This housing joins an axle of a small 8x8 truck to its backbone tube. Origin: axle middle, on the 5 mm drive shaft; X points to the tube, Z up.

- Shaft bearing 5 x 13 x 4, near face at x = 22.
- Two half axles swing about the shaft. Their rings, bored 18.4, fill x = 22 to 28.2. Their shells reach radius 24.2 and x = ±28.2; their necks leave sideways within 38° of level and must stop after 11.3° of swing.
- Tube from x = 41: 38 outside, M3 bolts at y, z = ±11, and a centring ridge 1 high, tapering from 24 to 22 across.
- End plate at x = -28.4, grooved 1.6 deep to receive the housing; M3x12 screws at y = ±14, z = ±24.2, through 6 of plate.
- Grease access from above at x = 20.5, where the shells always leave 12 free.

A stop sees about 160 N on a hard bump, the bearing up to 190 N. Gravel and damp. 120 a year.

One piece has to carry the bearing, guide the swing and stop it. I print it in PETG, standing on its tube end. From that 38 mm face the dome widens at about 45°, so it needs no support, and the bearing seat opens upward.

An 18 mm trunnion carries the yokes' rings and holds the bearing inside it. A roof and a floor, 2.4 mm thick from radius 24.6, clear the shells by 0.4 mm. The windows between them begin at 38 + 11.3 = 49.3° from level, so their edges are the stops and no extra part is needed.

The roof and floor run 1.6 mm into the plate's groove. Four lugs along them give the plate's screws 10.6 mm of hole. A cone in the tube end takes the centring ridge, and the bolt heads sink 3.2 mm into the inner wall.

A boss under the roof has a 2.5 mm grease hole, closed by an M3 screw. Two more screw seats lie on the dome.

The part in OpenSCAD (millimetres):

```openscad
// Axle housing.

$fn = 96;

// holes for M3: thread, clearance, head
PILOT = 2.5;
CLEAR = 3.4;
HEAD_ROOM = 6.2;
PLAY = 0.2;
LEAD_IN = 0.4;
SHAFT_BEARING = [5, 13, 4];
SEAT_GRIP = 0.05;  // how tight a bearing's seat is; the slicer's size compensation is set on a sample so that it prints to size
PINION_PIN = 20.5;
SWING = 11.3;
POCKET = 22;
RING_T = 3;
TRUNNION_D = 18;
YOKE_HALF = POCKET + 2 * RING_T + PLAY;
NECK_ANGLE = 38;
WALL_X = YOKE_HALF + PLAY;
BARREL_IN = 24.6;
BARREL_OUT = 27;
LUG_AT = [14, 24.2];
LUG_D = 7.4;
BARREL_SEAT = 1.6;
DOME_END = 41;
TUBE_D = 38;
TUBE_BORE = 20;
TUBE_BOLT = 11;
GREASE_X = PINION_PIN;
GREASE_Z = 24.5;
GREASE_BOSS = [15.5, 5.7, 18.5];  // the boss inside, as its end, half width and underside
DOME_SCREWS = [[33, 11], [33, -11]];
DOME_SCREW_Z = 21.5;  // the housing is printed whole, so these two only fill their seats
SIDES = [1, -1];
eps = 0.01;

LUG_SPOTS = [for (u = SIDES, v = SIDES) [u * LUG_AT[0], v * LUG_AT[1]]];
TUBE_SPOTS = [for (u = SIDES, v = SIDES) [u * TUBE_BOLT, v * TUBE_BOLT]];

// Stands its children on the YZ plane at x, with their z along X.
module along_x(x = 0) {
    translate([x, 0, 0]) rotate([90, 0, 90]) children();
}

module discs(d, centres) {
    for (c = centres) translate(c) circle(d = d);
}

module holes_x(d, start, end, centres = [[0, 0]]) {
    along_x(start) linear_extrude(end - start) discs(d, centres);
}

module holes_z(d, start, end, centres) {
    translate([0, 0, start]) linear_extrude(end - start) discs(d, centres);
}

// A seat with a lead-in, as deep as the bearing is wide.
module bearing_seat(size, mouth) {
    r = (size[1] - SEAT_GRIP) / 2;
    along_x(mouth) rotate_extrude()
        polygon([[0, -eps], [r + LEAD_IN + eps, -eps], [r, LEAD_IN], [r, size[2]], [0, size[2]]]);
}

module end_section() {
    circle(BARREL_OUT);
    discs(LUG_D, LUG_SPOTS);
}

// The roof and floor of the axle housing; the windows between them stop the swing.
module barrel_section() {
    edge = 50 * [cos(NECK_ANGLE + SWING), sin(NECK_ANGLE + SWING)];
    difference() {
        end_section();
        circle(BARREL_IN);
        for (side = SIDES)
            polygon([[0, 0], [side * edge[0], edge[1]], [side * edge[0], -edge[1]]]);
    }
}

module dome() {
    length = DOME_END - WALL_X;
    intersection() {
        along_x(WALL_X) linear_extrude(length) end_section();
        along_x(WALL_X) cylinder(h = length, r1 = TUBE_D / 2 + length + 0.5, r2 = TUBE_D / 2);
    }
}

module trunnion() {
    r = TRUNNION_D / 2;
    length = WALL_X - POCKET + eps;
    along_x(POCKET) rotate_extrude()
        polygon([[0, 0], [r - LEAD_IN, 0], [r, LEAD_IN], [r, length], [0, length]]);
}

module grease_boss() {
    translate([GREASE_BOSS[0], -GREASE_BOSS[1], GREASE_BOSS[2]])
        cube([WALL_X - GREASE_BOSS[0] + eps, 2 * GREASE_BOSS[1], BARREL_IN + 0.5 - GREASE_BOSS[2]]);
}

module housing() {
    recess = TUBE_BORE / 2 + 2.1;
    difference() {
        union() {
            dome();
            along_x(-WALL_X - BARREL_SEAT) linear_extrude(2 * WALL_X + BARREL_SEAT + eps) barrel_section();
            trunnion();
            grease_boss();
        }
        bearing_seat(SHAFT_BEARING, POCKET);
        holes_x(SHAFT_BEARING[1] - 2.5, POCKET - eps, DOME_END + eps);
        along_x(DOME_END - recess) cylinder(h = recess + eps, r1 = 0, r2 = recess + eps);
        holes_x(PILOT, -WALL_X - BARREL_SEAT - eps, 9 - WALL_X, LUG_SPOTS);
        holes_x(CLEAR, WALL_X - eps, DOME_END + eps, TUBE_SPOTS);
        holes_x(HEAD_ROOM, WALL_X - eps, WALL_X + 3.2, TUBE_SPOTS);
        holes_z(HEAD_ROOM, DOME_SCREW_Z, BARREL_OUT + 2, DOME_SCREWS);
        holes_z(PILOT, DOME_SCREW_Z - 6.6, DOME_SCREW_Z + eps, DOME_SCREWS);
        translate([GREASE_X - 3.5, -4, GREASE_Z])
            cube([YOKE_HALF - GREASE_X + 3.5, 8, BARREL_OUT + 1 - GREASE_Z]);
        holes_z(PILOT, GREASE_BOSS[2] - eps, GREASE_Z + eps, [[GREASE_X, 0]]);  // opens over the large pinion, between the yokes' shells
    }
}

housing();
```
